Parents open this lid under a toy robot to change four AA cells. Datum: x from the mid-plane, y rearward from the axle, z from the floor.

The belly is 2 mm thick, lowest at z 21.3 in the middle and crowned to a 220 mm radius across. Its opening for the lid spans x ±30.35 and about y 21.8 to 75, with a tongue for the screw that runs forward to y 9.95; this leaves 0.15 mm of play all round. A nail notch 8 mm wide lies in front of the tongue. The cell box above it has its rims at z 26.1, x ±29.4 to ±30.7, and its rear inner wall at y 74.9. That wall has two openings at x ±11.2 to ±18, whose roofs slope from z 28.2 down to 27.3. The cells' undersides come down to z 25.5.

A threaded M2.5 insert starts at z 26.1, y 15.7. Its 6 mm screw has a 5 mm head and must stay with the lid when undone, as EN IEC 62115 asks; a nylon washer, 4.5 x 0.5, rides on its waist. In a fall the lid must hold back 92 g of cells. Volume is 100,000 a year.

One screw and two tabs are enough: the tabs go in behind, the lid swings up, and the screw closes the front. The tabs are 6 mm wide, pointed for an easy start, and rest on the inside of the belly.

The plate is ABS, 1.6 mm thick, injection moulded. It follows the belly's crown, 0.3 mm inside its surface. Its edges reach x ±30.2, under the rims of the box, so the lid cannot be pushed in between the cells. Two cross ribs and one long rib stiffen it against falling cells and end at z 25.35, just below them.

An ear in front carries the screw. The head sits in a well 5.4 mm across, on a 1.4 mm floor. Above that floor is a 4.4 mm seat, into which the 4.5 mm washer is pressed. Once the thread has been driven through the washer, the screw turns freely on its waist but cannot fall out.

CAD program (CadQuery, mm):

```python
"""Battery lid. A crowned plate with ribs under the cells, two pointed tabs behind and a sunk, captive screw in front."""

from math import radians, sqrt, tan
import cadquery as cq

DRAFT = 1.0
SLOPE = tan(radians(DRAFT))
EASE = 0.6 * SLOPE  # the draft of ribs, bosses and holes
PIN_LEAD = 0.3
WALL = 2.0
BELLY_Z = 21.3
BELLY_R = 220
CELL_D = 14.3
BAY_X = 29.4
BAY_Y = 48.4
BAY_L = 53
BAY_DEEP = 14
BAY_Z = BELLY_Z + 4.8  # where the box stands on the crowned belly
CELL_Z = BAY_Z + BAY_DEEP - CELL_D / 2 - 0.2
LID_X = BAY_X + 0.8  # the lid's edges ride on the rims of the box, so that its tabs can't sink between the cells
LID_STEP, LID_T, LID_EAR, LID_TAB = 0.3, 1.6, (4.6, 5.6), (11.6, 17.6)  # the ear: half width and reach; the two tabs: from x, to x
LID_SCREW_Y, LID_SCREW_Z, LID_POST_D, LID_WELL_D = BAY_Y - BAY_L / 2 - 6.2, BELLY_Z + 2.4, 8.2, 5.4
LID_SCREW_D = 2.5
KEEPER_D = 4.5
KEEPER_Z = BAY_Z - 1


def belly(inset=0.0):
    """All that lies above the crowned underside of the left half, which has draft from the seam on."""
    return cq.Workplane("XZ", origin=(-BELLY_R * SLOPE, 120, BELLY_Z + BELLY_R)).circle(BELLY_R - inset).extrude(180)


def belly_z(x, inset=0.0):
    return BELLY_Z + BELLY_R - sqrt((BELLY_R - inset) ** 2 - (x + BELLY_R * SLOPE) ** 2)


def lid_outline():
    """The plan of the battery lid, with the ear for its screw."""
    front, rear, (half, reach) = BAY_Y - BAY_L / 2, BAY_Y + BAY_L / 2, LID_EAR
    ear = LID_SCREW_Y - reach
    right = [(half - 1.5, ear), (half, ear + 1.5), (2 * half, front), (LID_X, front + 0.3), (LID_X, rear - 0.3)]
    return right + [(0, rear)] + [(-x, y) for x, y in reversed(right)]


def keel(inset):
    """All that lies inset above the belly, over both halves."""
    return belly(inset).intersect(belly(inset).mirror("YZ"))


def lid_hook():
    """The height at which the lid's tabs lie on the belly."""
    return belly_z(LID_TAB[1], WALL) + 0.1


rear, hook, ridge = BAY_Y + BAY_L / 2, lid_hook(), CELL_Z - CELL_D / 2 - 0.25
tab_w = LID_TAB[1] - LID_TAB[0]

cross_ribs = cq.Workplane("XY", origin=(0, BAY_Y, BELLY_Z)).rarray(1, 28, 1, 2).rect(48, 1.2).extrude(ridge - BELLY_Z)
long_rib = (
    cq.Workplane("XY", origin=(0, (LID_SCREW_Y + rear - 3) / 2, BELLY_Z))
    .rect(1.2, rear - 3 - LID_SCREW_Y)
    .extrude(ridge - BELLY_Z)
)
post_h = BAY_Z + 1 - BELLY_Z
screw_post = cq.Workplane(
    obj=cq.Solid.makeCone(LID_POST_D / 2, LID_POST_D / 2 - post_h * EASE, post_h, cq.Vector(0, LID_SCREW_Y, BELLY_Z), cq.Vector(0, 0, 1))
)
tab_roots = (
    cq.Workplane("XY", origin=(0, rear - 0.5, BELLY_Z))
    .rarray(LID_TAB[0] + LID_TAB[1], 1, 2, 1)
    .rect(tab_w, 3)
    .extrude(hook + 0.5 - BELLY_Z)
)
ribs = cross_ribs.union(long_rib).union(screw_post).union(tab_roots)

tab = (
    cq.Workplane("YZ", origin=(LID_TAB[0], 0, 0))
    .polyline([(rear - 2, hook), (rear + 1.3, hook), (rear + 2, hook + 0.4), (rear + 2, hook + 0.9), (rear + 1.3, hook + 1.3), (rear - 2, hook + 1.3)])
    .close()
    .extrude(tab_w)
)

# A round hole with a lead-in at its mouth.
keeper_r = (KEEPER_D - 0.1) / 2
keeper_hole = (
    cq.Workplane("XZ", origin=(0, LID_SCREW_Y, 0))
    .polyline([(0, KEEPER_Z), (keeper_r, KEEPER_Z), (keeper_r, BAY_Z - PIN_LEAD), (keeper_r + PIN_LEAD, BAY_Z), (0, BAY_Z)])
    .close()
    .revolve(360, (0, 0), (0, 1))
)

screw_plane = cq.Plane(origin=(0, LID_SCREW_Y, BELLY_Z), xDir=(1, 0, 0), normal=(0, 0, -1))
lid = (
    cq.Workplane("XY", origin=(0, 0, BELLY_Z))
    .polyline(lid_outline())
    .close()
    .extrude(BAY_Z - BELLY_Z)
    .intersect(keel(LID_STEP))
    .cut(keel(LID_STEP + LID_T).cut(ribs))
    .union(tab)
    .union(tab.mirror("YZ"))
    .copyWorkplane(cq.Workplane(screw_plane))
    .pushPoints([(0, 0)])
    .cboreHole(LID_SCREW_D + 0.2, LID_WELL_D, LID_SCREW_Z - BELLY_Z)
    .cut(keeper_hole)
)

result = lid
```
